Twelve a year: the removable sheet over the front of a lifting trolley's chassis. Dimensions are mm ahead of the trolley's middle, then mm either side of its centre line.

The frame opening is 1,473 wide and runs from 1,686.5 back to a seam at 425. The bearers lie 4.8 below the frame's top, and the sheet should finish flush. They have M6 threads at 1,630, 1,050 and 460 / 150, and at 1,506 and 460 / 715. M24 eye bolts pass at 838 / 610.

Lift cylinders stand at 1,590 / 505. Their 160 square flanges must be reached from above, 108 collars dip through, and battery gas leaves there.

The lowered deck rests on four pads of 60 x 90, at 1,156 and 578 / 150, with 26 kN each, right over the girders. A fitter of 1 kN may stand anywhere; the widest unsupported span is 500.

Flush with the frame means 4.76 mm plate. It is laser-cut from S235, since the loads are small. The pads press it flat onto the girders. The fitter bends it over 500 mm: 1 kN x 500 / 4 = 125 N m, and on a strip 200 mm wide that is 166 MPa, where S235 yields at 235.

The outline is 1,259.5 x 1,471 mm, 1 mm short of the frame and of the seam, so it drops in.

Round each cylinder the sheet is cut away from 1,440 mm forward, between 300 and 675 mm out, as a notch open to the front edge. The flange's screws can be reached there, the collar passes, and the gas has a wide way out.

Ten holes are countersunk for M6, so that no head stands up under the deck. Two 26 mm holes let the eye bolts through. The edges are broken on both faces because the sheet, at about 60 kg, is handled by its rim.

CAD program (build123d, mm):

```python
"""Front top sheet. Its origin is on the trolley's middle, at the sheet's underside; the front is -x.

The edges are broken 0.3 at 45 degrees on both faces, but drawn sharp.
"""

from build123d import *

T5 = 4.76
T13 = 12.7
CLEAR = {3: 3.4, 5: 5.5, 6: 6.6, 8: 9, 10: 11, 12: 13.5, 16: 17.5, 20: 22, 24: 26}
SIDES = (-1, 1)
HALF_L = 1750
HALF_W = 800
BEAM_D = 63.5
IN_X = HALF_L - BEAM_D
IN_Y = HALF_W - BEAM_D
GIRDER_Y = 150
AXLE_X = 990
BRACKET_SPAN = 190
CROSS_XS = (-AXLE_X - BRACKET_SPAN, -AXLE_X + BRACKET_SPAN, 662)
POST_X = 1590
POST_GAP = 78
POST_PLATE_XS = (-POST_X - POST_GAP - T13, -POST_X + POST_GAP, POST_X - POST_GAP - T13, POST_X + POST_GAP)
WELL_X, WELL_IN, WELL_OUT = 1440, 300, 675  # the openings round the posts
SEAM_XS, SEAM_GAP = (-425, 310), 1
SHEET_EDGE_Y = 715
GIRDER_SCREW_XS = (-1630, -1050, -460, -390, 275, 345, 1050, 1630)
LEDGE_SCREW_XS, WING_SCREW_XS = GIRDER_SCREW_XS[2:6], tuple(x + T13 / 2 for x in POST_PLATE_XS[1:3])
EYE_Y, BOSS = 610, 63.5
EYE_XS = (CROSS_XS[1] - T13 / 2 - BOSS / 2, CROSS_XS[2] + T13 / 2 + BOSS / 2)


def outline(points):
    """A flat face through corners (x, y) or (x, y, radius)."""
    face = Face(Wire.make_polygon([p[:2] for p in points]))
    for x, y, radius in (p for p in points if len(p) > 2):
        face = face.fillet_2d(radius, [face.vertices().sort_by_distance((x, y, 0))[0]])
    return face if face.normal_at().Z > 0 else -face


def holes(points, diameter):
    with Locations(*points):
        Circle(diameter / 2, mode=Mode.SUBTRACT)


SHEET_SCREWS = [(x, s * y) for xs, y in ((GIRDER_SCREW_XS, GIRDER_Y), (LEDGE_SCREW_XS + WING_SCREW_XS, SHEET_EDGE_Y)) for x in xs for s in SIDES]
SHEET_HOLE, SHEET_SINK = 7, 13.44  # countersink for ISO 10642 M6
start = -IN_X + SEAM_GAP
end = SEAM_XS[0] - SEAM_GAP

half = IN_Y - SEAM_GAP
with BuildPart() as piece:
    with BuildSketch():
        add(outline([(start, -half), (end, -half), (end, half), (start, half)]))
        with Locations(*[(i * HALF_L, j * (WELL_IN + WELL_OUT) / 2) for i in SIDES for j in SIDES]):
            RectangleRounded(2 * (HALF_L - WELL_X), WELL_OUT - WELL_IN, 10, mode=Mode.SUBTRACT)
        holes([(x, s * EYE_Y) for x in EYE_XS for s in SIDES], CLEAR[24])
    extrude(amount=T5)
    with Locations(*[(x, y, T5) for x, y in SHEET_SCREWS if start < x < end]):
        CounterSinkHole(SHEET_HOLE / 2, SHEET_SINK / 2, counter_sink_angle=90)

result = piece.part
```
